A robot's head turns on a hollow shaft in two 6804 bearings (20 × 32 × 7), and this part holds them upright on the neck plate. With the plate's top as zero, the bearings lie at 0 to 7 mm and 42 to 49 mm. The plate is 4 mm thick, supports the lower outer ring, and has four 4.5 mm holes on a 52 mm circle. A 5 mm hardened pin, 23 mm from the axis and midway between two of those holes, must be held firmly; it passes down through the plate and stops the head with 83 N. Above the upper bearing the shaft is 23 mm thick, up to a flange at 86 mm. Legs of a cover leave a radius of 34 mm free. A push on the crown brings 29 N, 355 mm above the plate. 24 are made a year, for dry rooms.

Two bearings 42 mm apart must share one axis, so this is a lathe part in which one chucking cuts both seats and the foot's face. The push makes 29 × 0.355 = 10.3 N m. On a tube of 40 outside and 32 inside that is under 3 MPa, so 6061-T6 aluminium is ample.

The 32 mm bore runs straight up from the foot to 49 mm. There a lip of 29.5 mm inside stops the upper outer ring and clears the 23 mm shaft. The plate closes the bottom, so no circlip groove is needed in the bore. The part ends at 53 mm, well under the shaft's flange.

The foot flange is 64 × 7, which leaves 2 mm to the cover's legs. It has four M4 threads for screws from below. The pin's hole is 4.98 mm for a press fit; at 23 mm radius it passes just outside the 40 mm body and has the full 7 mm of flange to hold it.

The model, in FreeCAD:

```python
"""Neck housing."""

import math
import FreeCAD as App
import Part
from FreeCAD import Vector


def polar(radius, degrees):
    return radius * math.cos(math.radians(degrees)), radius * math.sin(math.radians(degrees))


def circle_of(pitch, count, start=45):
    return [polar(pitch / 2, start + 360 * k / count) for k in range(count)]


BREAK = 0.5
HOUSING_FLANGE = 64
NECK_BEARING, NECK_SEATS = (20, 32, 7, 23.8), (0, 42)  # 6804
NECK_HOUSING, NECK_HIGH, NECK_FLANGE_T, NECK_LIP, NECK_PCD = 40, 53, 7, 29.5, 52
STOP_R = 23
STOP_SEAT = 4.98


def through(shape, points, d):
    return shape.cut([Part.makeCylinder(d / 2, 4000, Vector(x, y, -2000)) for x, y in points])


def turned(outline):
    """A face of (diameter, z) corners, to revolve about z."""
    points = [Vector(d / 2, 0, z) for d, z in outline]
    return Part.Face(Part.makePolygon(points + points[:1]))


NECK_LIP_AT = NECK_SEATS[1] + NECK_BEARING[2]
NECK_HOUSING_OUTLINE = [(NECK_BEARING[1] + 2 * BREAK, 0), (HOUSING_FLANGE - 2 * BREAK, 0), (HOUSING_FLANGE, BREAK), (HOUSING_FLANGE, NECK_FLANGE_T - BREAK), (HOUSING_FLANGE - 2 * BREAK, NECK_FLANGE_T), (NECK_HOUSING, NECK_FLANGE_T),
                        (NECK_HOUSING, NECK_HIGH - BREAK), (NECK_HOUSING - 2 * BREAK, NECK_HIGH), (NECK_LIP, NECK_HIGH), (NECK_LIP, NECK_LIP_AT), (NECK_BEARING[1], NECK_LIP_AT), (NECK_BEARING[1], BREAK)]

housing = turned(NECK_HOUSING_OUTLINE).revolve(Vector(0, 0, 0), Vector(0, 0, 1), 360)
housing = through(housing, circle_of(NECK_PCD, 4), 4)
housing = through(housing, [(-STOP_R, 0)], STOP_SEAT)

result = housing
Part.show(result)
```
